At the rear of a folding tool's handle, one fastener must hold together a plastic cover, two steel walls and two leaf springs for good. Counting from the outer face of the cover, it passes 3.24 mm of glass-filled nylon with a 2.2 mm hole, a 0.76 mm wall, a 3.2 mm channel with the springs in it, each 1.52 mm thick, and a second 0.76 mm wall, all the steel drilled 2.05 mm. A spring pushes across it with up to 345 N, next to one wall. The handle's neck is 4.7 mm wide there, and hands and pockets rub over both ends; 200,000 are needed yearly.

The stack adds up to 3.24 + 0.76 + 3.2 + 0.76 = 7.96 mm, and that is the length between the heads as drawn. The springs fill only 3.04 mm of the channel, so setting the rivet draws the walls together by 0.16 mm and leaves 7.80 mm between the heads. A 2 mm shank enters the 2.05 mm holes. If the spring's whole push falls on one shear plane, 345 N over 3.14 mm² gives 110 MPa, which 304 stainless carries while still soft enough to rivet.

Both ends are domes 3.4 mm wide and 0.6 mm high. They stay within the neck and have no edge to catch. The headed end goes on the nylon, where it overlaps the 2.2 mm hole by 0.6 mm all round. The tail is spun to its dome on the steel wall, so the tool that forms it works against steel and not plastic. The blank is cold headed.

The model, in CadQuery:

```python
"""Long rivet. Its head lies on the scale, and its tail is spun to the same dome on the steel."""

import math

import cadquery as cq

SHEET = 0.76
INSIDE = 1.6  # half the channel's width
OUTSIDE = INSIDE + SHEET
RIVET_HEAD_D = 3.4
HEAD_H = 0.6
RIVET_D = 2
SCALE_TAIL_Z = 5.6


def rivet_head(d):
    rim_z = HEAD_H - 0.12
    slope = math.atan2(HEAD_H - rim_z, d / 2 - 0.5)
    # lengths from the sharp corners to the ends of their arcs
    rim = 0.4 * math.tan((math.pi / 2 - slope) / 2)
    crown = 3 * math.tan(slope / 2)
    return (
        cq.Workplane("XZ")
        .moveTo(0, 0)
        .lineTo(d / 2, 0)
        .lineTo(d / 2, rim_z - rim)
        .tangentArcPoint(
            (d / 2 - rim * math.cos(slope), rim_z + rim * math.sin(slope)), relative=False
        )
        .lineTo(0.5 + crown * math.cos(slope), HEAD_H - crown * math.sin(slope))
        .tangentArcPoint((0.5 - crown, HEAD_H), relative=False)
        .lineTo(0, HEAD_H)
        .close()
        .revolve(360, (0, 0, 0), (0, 1, 0))
    )


RIVET_HEAD = rivet_head(RIVET_HEAD_D)
grip = OUTSIDE + SCALE_TAIL_Z

# Setting it draws the walls' tails 0.08 each onto the springs; they are drawn straight
tail = RIVET_HEAD.mirror("XY").translate((0, 0, -grip))

result = cq.Workplane("XY").circle(RIVET_D / 2).extrude(-grip).union(RIVET_HEAD).union(tail)
```
